A throwaway 1.5 mL sample tube, moulded in plastic, needs a lid that one thumb can work and that cannot be lost. Depths are below the tube's rim top, radii from its axis.

- Land on the flat rim, 10.6 to 12.6 mm across.
- Seal in the mouth: 9.6 mm at 0.7 deep, narrowing to 9.22 at 2.2, then a smooth bore, 9.2 at 3.3 deep.
- Latch under a catch 2.2 mm wide: nose at radius 7.0, lower edge 0.85 deep, underside falling inward at 20°. Its ramp stands 1 mm above the rim, between radii 5.6 and 6.7.
- Stay tied to an arm opposite the catch, 5.2 mm wide, ending at radius 9, top face 0.2 deep out to radius 8.1, then sloping to 0.7 deep at the end. Swing 180°.
- Clear a rack deck 2.0 mm deep.
- Hold 12.6 N of lift at 100 °C; open with at most 9 N at the thumb tab, and shut with at most 35 N.
- Take handwriting and a needle.
- No assembly labour, no sideways mould steel; 200 million yearly.

With nobody to fit lids, this one is injection moulded in the same shot as the tube, lying open, in polypropylene, which bends repeatedly in a thin web.

Its strap has two 0.3 mm webs with a 0.42 mm link between. Each web folds a quarter turn, and their slack lets the plug centre itself.

The hollow plug has a 0.6 mm wall and a 9.35 mm bead, 0.15 mm over the bore. To leave the mould, the bead is squeezed by 2.5% through the steel that forms its 9.12 mm neck.

Hot plastic loses most of its grip, so a hook under the thumb tab holds the lift. Its barb overlaps the catch by 0.3 mm on a 20° face, steep enough to slide off when the tab is lifted and the lid's front bends. The hook ends 1.85 mm deep, 0.15 mm clear of a rack.

A window over the barb lets straight-pull steel form the catching face, and makes room for the catch's ramp.

The top is frosted for writing, and its centre is thinned to 0.6 mm for the needle.

The part in FreeCAD (millimetres):

```python
"""Lid. The lid with its hinge strap, which leaves the mould flat and is folded when the lid is first shut."""

import math
import FreeCAD as App
import Part
from FreeCAD import Vector

FROSTED_DRAFT = 3
EDGE_R, ROOT_R = 0.2, 0.25
LENGTH = 40  # tip to the rim's top
RIM_D = 13
BAND_D = 9.2
CATCH_X = 7
CATCH_LAND = 0.15
LID_H, LID_EDGE_R = 1.6, 0.8
PLATE_T, SKIRT_T = 0.9, 1.2
LID_WIDEST, LID_FRONT, LID_REAR = (-0.8, 6.5), (-9.3, 2.7), (8.2, 3.5)
TAB_X, CORNER_R = -9.6, 1.2
TAB_ROOT_X = -7.3  # the pocket ends here
SHOULDER_AT, SHOULDER_ANGLE = (-6.2, 4.6), 24
SHOULDER_L, SHOULDER_W, SHOULDER_H = 2.1, 1.2, 1.4
DISH_D, DISH_FLOOR_D, DISH_DEPTH = 10, 8, 0.2
MEMBRANE_D, MEMBRANE_DEPTH = 5.6, 0.3
GROOVE_W, GROOVE_DEPTH, GROOVE_DRAFT = 0.5, 0.15, 40
FRONT_GROOVE, REAR_GROOVE = (-7.7, 2.4, 1.4), (6.4, 1.8, 2)  # x, y, length
RIB_T, RIB_L = 0.6, 2.4  # under the rear grooves
PLUG_DEPTH, PLUG_BORE = 3.9, 7.85
PLUG_ROOT_D, PLUG_NECK_D, PLUG_DRAFT = 9.2, 9.12, 0.6
SQUEEZE, BEAD_Z, BEAD_LAND, BEAD_R = 0.15, -3.3, 0.2, 0.6  # bead over the band, on the diameter
BEAD_LEAD, BEAD_BACK = 25, 15  # its flanks: into the mouth, and out of the mould
HOOK_W, HOOK_BACK, HOOK_DEPTH, HOOK_R = 4.4, -9.15, 1.85, 1.5  # ends just above the rack's deck, to clear it
BARB_W, CHEEK_ANGLE = 2.6, 25
BARB, BARB_LAND, BARB_RAMP, HOOK_PLAY = 0.3, 0.1, 0.4, 0.15
BARB_SLOPE = 20  # holds against pressure, yet slides off under a thumb
WINDOW_TOP, WINDOW_FLOOR = (-6.7, 3, 3.3, 1), (-6.3, 1.8, 3, 0.5)  # x, length, width, corner radius
HINGE_X, HINGE_W = 9, 5.2
WEB_T, WEB_R, WEB_FLAT = 0.3, 0.3, 0.15  # R inside the fold
LINK_T, BLEND_L, BLEND_R = 0.42, 0.25, 0.5
TAIL_X = 7.2


def tan(degrees):
    return math.tan(math.radians(degrees))


CEILING = LID_H - PLATE_T  # the plate's underside, and half the gap in the folded hinge
PARTING = LENGTH - CEILING  # level with the flat hinge and the open lid's ceiling
LINK_L = 2 * (CEILING - WEB_R)
BEAD_D = BAND_D + SQUEEZE
NOSE_Z = PARTING - CATCH_LAND  # the catch's lower edge
BARB_X, BARB_Z = BARB - CATCH_X, NOSE_Z - LENGTH - BARB * tan(BARB_SLOPE) - HOOK_PLAY  # the barb's upper edge


def both_sides(x, y, z):
    return Vector(x, y, z), Vector(x, -y, z)


def xz(x, z):
    return Vector(x, 0, z)


def profile(*pieces):
    """A face whose outline runs through points and curves, joined by straight lines."""
    edges = []
    last = pieces[-1] if isinstance(pieces[-1], Vector) else pieces[-1].EndPoint
    for piece in pieces:
        is_point = isinstance(piece, Vector)
        start = piece if is_point else piece.StartPoint
        if not start.isEqual(last, 1e-6):
            edges.append(Part.LineSegment(last, start).toShape())
        if not is_point:
            edges.append(piece.toShape())
        last = piece if is_point else piece.EndPoint
    return Part.Face(Part.Wire(edges))


def corner(before, at, after, radius):
    """The arc that rounds a corner between two straight lines."""
    u, v = (before - at).normalize(), (after - at).normalize()
    half = u.getAngle(v) / 2
    reach = radius / math.tan(half)
    middle = (u + v).normalize() * (radius / math.sin(half) - radius)
    return Part.Arc(at + u * reach, at + middle, at + v * reach)


def rectangle(length, width):
    x, y = length / 2, width / 2
    return Part.makePolygon([Vector(-x, -y, 0), Vector(x, -y, 0), Vector(x, y, 0), Vector(-x, y, 0), Vector(-x, -y, 0)])


def rounded(wire, radius):
    """Round all corners of a convex wire, by an offset inwards and back out."""
    return wire.makeOffset2D(-radius).makeOffset2D(radius)


def drafted(wire, height, angle):
    """Extrude a wire along Z, narrowing by the draft angle."""
    end = wire.makeOffset2D(-abs(height) * tan(angle), 2).translated(Vector(0, 0, height))
    return Part.makeLoft([wire, end], True, True)


def across(face, width):
    """Extrude a profile in XZ to a width centred on it."""
    return face.translated(Vector(0, -width / 2, 0)).extrude(Vector(0, width, 0))


def edges_at(shape, z):
    return [e for e in shape.Edges if abs(e.CenterOfMass.z - z) < 0.001]


def flanks(width, parting, angle, reach=3):
    """A bar along X that gives a feature its width at the parting, and draft above and below it."""
    wide, narrow = width / 2, width / 2 - reach * tan(angle)
    points = ((wide, 0), (narrow, reach), (-narrow, reach), (-wide, 0), (-narrow, -reach), (narrow, -reach))
    return profile(*[Vector(-RIM_D, y, parting + z) for y, z in points]).extrude(Vector(2 * RIM_D, 0, 0))


def window():
    """The opening through the lid: it cores out the hook, and its sloping floor is the barb's catching face."""
    floor_z = BARB_Z - (WINDOW_FLOOR[0] - BARB_X) * tan(BARB_SLOPE)
    sections = []
    for (x, length, width, radius), z, slope in ((WINDOW_FLOOR, floor_z, BARB_SLOPE), (WINDOW_TOP, LID_H, 0)):
        place = App.Placement(Vector(x, 0, z), App.Rotation(Vector(0, 1, 0), slope))
        sections.append(rounded(rectangle(length, width), radius).transformed(place.toMatrix()))
    opening = Part.makeLoft(sections, True, True)
    floor = min(opening.Faces, key=lambda f: f.CenterOfMass.z)
    return opening.makeFillet(EDGE_R, floor.Edges)


left, right = zip(both_sides(*LID_FRONT, CEILING), both_sides(*LID_WIDEST, CEILING), both_sides(*LID_REAR, CEILING))
sharp = profile(
    Part.Arc(left[0], left[1], left[2]),
    Part.Arc(right[2], right[1], right[0]),
    Part.Arc(right[0], Vector(TAB_X, 0, CEILING), left[0]),
).OuterWire
outline = rounded(sharp, CORNER_R)
plate = drafted(outline, PLATE_T, FROSTED_DRAFT)
plate = plate.makeFillet(LID_EDGE_R, edges_at(plate, LID_H))
lid = plate.fuse(drafted(outline, -CEILING, FROSTED_DRAFT))

# Shoulders beside the thumb tab
shoulder_outline = rounded(rectangle(SHOULDER_L, SHOULDER_W), 2 * ROOT_R)
shoulder = drafted(shoulder_outline, SHOULDER_H - CEILING, FROSTED_DRAFT)
shoulder = shoulder.makeFillet(ROOT_R, edges_at(shoulder, SHOULDER_H - CEILING))
shoulder = shoulder.fuse(drafted(shoulder_outline, CEILING - SHOULDER_H, FROSTED_DRAFT))
for at, angle in zip(both_sides(*SHOULDER_AT, CEILING), (SHOULDER_ANGLE, -SHOULDER_ANGLE)):
    lid = lid.fuse(shoulder.rotated(Vector(0, 0, 0), Vector(0, 0, 1), angle).translated(at))
lid = lid.removeSplitter()

# Pocket inside the skirt, and the ribs that rest on the rim
behind_tab = Part.makeBox(2 * RIM_D, 2 * RIM_D, 2 * RIM_D, Vector(TAB_ROOT_X, -RIM_D, -RIM_D))
inside = Part.Face(sharp.makeOffset2D(-SKIRT_T)).common(behind_tab).Faces[0].OuterWire
pocket = drafted(rounded(inside, 2 * ROOT_R), -CEILING, -FROSTED_DRAFT)
pocket = pocket.makeFillet(ROOT_R, edges_at(pocket, CEILING))
lid = lid.cut(pocket)
rib = drafted(rectangle(RIB_L, RIB_T), -CEILING, FROSTED_DRAFT)
for at in both_sides(*REAR_GROOVE[:2], CEILING):
    lid = lid.fuse(rib.translated(at))


# Hollow plug with its sealing bead, both polished
def on_bead(z, degrees):
    angle = math.radians(degrees)
    return xz(BEAD_D / 2 - BEAD_R + BEAD_R * math.cos(angle), z + BEAD_R * math.sin(angle))


land_low, land_high = BEAD_Z - BEAD_LAND / 2, BEAD_Z + BEAD_LAND / 2
lead_arc = Part.Arc(on_bead(land_low, 0), on_bead(land_low, -BEAD_LEAD / 2), on_bead(land_low, -BEAD_LEAD))
back_arc = Part.Arc(on_bead(land_high, BEAD_BACK), on_bead(land_high, BEAD_BACK / 2), on_bead(land_high, 0))
lead, back = on_bead(land_low, -BEAD_LEAD), on_bead(land_high, BEAD_BACK)
root = xz(PLUG_ROOT_D / 2, CEILING)
neck = xz(PLUG_NECK_D / 2, back.z + (back.x - PLUG_NECK_D / 2) / tan(BEAD_BACK))
plug = profile(
    lead_arc,
    xz(lead.x - (PLUG_DEPTH + lead.z) * tan(BEAD_LEAD), -PLUG_DEPTH),
    xz(PLUG_BORE / 2 + (PLUG_DEPTH + CEILING) * tan(PLUG_DRAFT), -PLUG_DEPTH),
    xz(PLUG_BORE / 2, CEILING),
    root,
    corner(root, neck, back, BEAD_R),
    back_arc,
).revolve(Vector(0, 0, 0), Vector(0, 0, 1), 360)
lid = lid.fuse(plug).removeSplitter()
lid = lid.makeFillet(ROOT_R, [e for e in lid.Edges if e.CenterOfMass.isEqual(xz(0, CEILING), 0.001)])

# Hook: lifting the thumb tab bends the lid's front and swings the barb off the catch
hook = drafted(rounded(rectangle(2 * HOOK_W, HOOK_W), HOOK_R + EDGE_R), -CEILING - HOOK_DEPTH, FROSTED_DRAFT)
hook = hook.translated(Vector(HOOK_BACK + HOOK_W, 0, CEILING))
hook = hook.makeFillet(HOOK_R, edges_at(hook, -HOOK_DEPTH))
lean = tan(FROSTED_DRAFT)
heel = xz(TAB_X, -HOOK_DEPTH)
barb_edge = xz(BARB_X - BARB_LAND * lean, BARB_Z - BARB_LAND)
barb = profile(
    xz(BARB_X + (CEILING - BARB_Z) * lean, CEILING),
    xz(TAB_X, CEILING),
    heel,
    corner(heel, xz(BARB_X - BARB_RAMP, -HOOK_DEPTH), barb_edge, EDGE_R),
    barb_edge,
)
hook = hook.common(across(barb, 2 * HOOK_W))
for side in (1, -1):
    kept = Part.makeBox(2 * RIM_D, 2 * RIM_D, RIM_D, Vector(-RIM_D, -RIM_D, 0))
    cheek = App.Rotation(Vector(0, 0, 1), Vector(-1, -side * tan(CHEEK_ANGLE), lean))
    place = App.Placement(Vector(BARB_X, side * BARB_W / 2, BARB_Z), cheek)
    hook = hook.common(kept.transformed(place.toMatrix()))
lid = lid.fuse(hook)

# Tail, sloping and blending into the web
tail_top, web_top = xz(TAIL_X, LID_H), xz(HINGE_X, CEILING + WEB_T)
tail = profile(
    xz(TAIL_X, CEILING),
    xz(HINGE_X, CEILING),
    web_top,
    corner(web_top, xz(HINGE_X - BLEND_L, CEILING + WEB_T), tail_top, BLEND_R),
    tail_top,
)
lid = lid.fuse(across(tail, 2 * HINGE_W).common(flanks(HINGE_W, CEILING, FROSTED_DRAFT)))

# Strap: the link swells smoothly out of the two webs, on the inside of the fold
inner_x = HINGE_X + WEB_FLAT + WEB_R
outer_x, outer_z = inner_x + WEB_T, CEILING + WEB_T
swell = Part.BSplineCurve()
swell.interpolate(
    Points=[xz(inner_x, -LINK_L / 2), xz(inner_x + WEB_T - LINK_T, 0), xz(inner_x, LINK_L / 2)],
    InitialTangent=Vector(0, 0, 1),
    FinalTangent=Vector(0, 0, 1),
)
strap = profile(
    xz(HINGE_X, outer_z),
    corner(xz(HINGE_X, outer_z), xz(outer_x, outer_z), xz(outer_x, 0), WEB_R + WEB_T),
    corner(xz(outer_x, 0), xz(outer_x, -outer_z), xz(HINGE_X, -outer_z), WEB_R + WEB_T),
    xz(HINGE_X, -outer_z),
    xz(HINGE_X, -CEILING),
    corner(xz(HINGE_X, -CEILING), xz(inner_x, -CEILING), xz(inner_x, 0), WEB_R),
    swell,
    corner(xz(inner_x, 0), xz(inner_x, CEILING), xz(HINGE_X, CEILING), WEB_R),
    xz(HINGE_X, CEILING),
)
lid = lid.fuse(across(strap, HINGE_W)).removeSplitter()

# Dished top with a thin centre for a needle, four grooves, and the window over the barb
lid = lid.cut(Part.makeCone(DISH_FLOOR_D / 2, DISH_D / 2, DISH_DEPTH, xz(0, LID_H - DISH_DEPTH)))
step = MEMBRANE_DEPTH - DISH_DEPTH
lid = lid.cut(Part.makeCone(MEMBRANE_D / 2 - step * tan(GROOVE_DRAFT), MEMBRANE_D / 2, step, xz(0, LID_H - MEMBRANE_DEPTH)))
for x, y, length in (FRONT_GROOVE, REAR_GROOVE):
    r = GROOVE_W / 2
    end = length / 2 - r
    slot = profile(
        Part.Arc(Vector(end, -r, 0), Vector(end + r, 0, 0), Vector(end, r, 0)),
        Part.Arc(Vector(-end, r, 0), Vector(-end - r, 0, 0), Vector(-end, -r, 0)),
    ).OuterWire
    groove = drafted(slot, -GROOVE_DEPTH, GROOVE_DRAFT)
    for at in both_sides(x, y, LID_H):
        lid = lid.cut(groove.translated(at))
lid = lid.cut(window())

result = lid
Part.show(result)
```
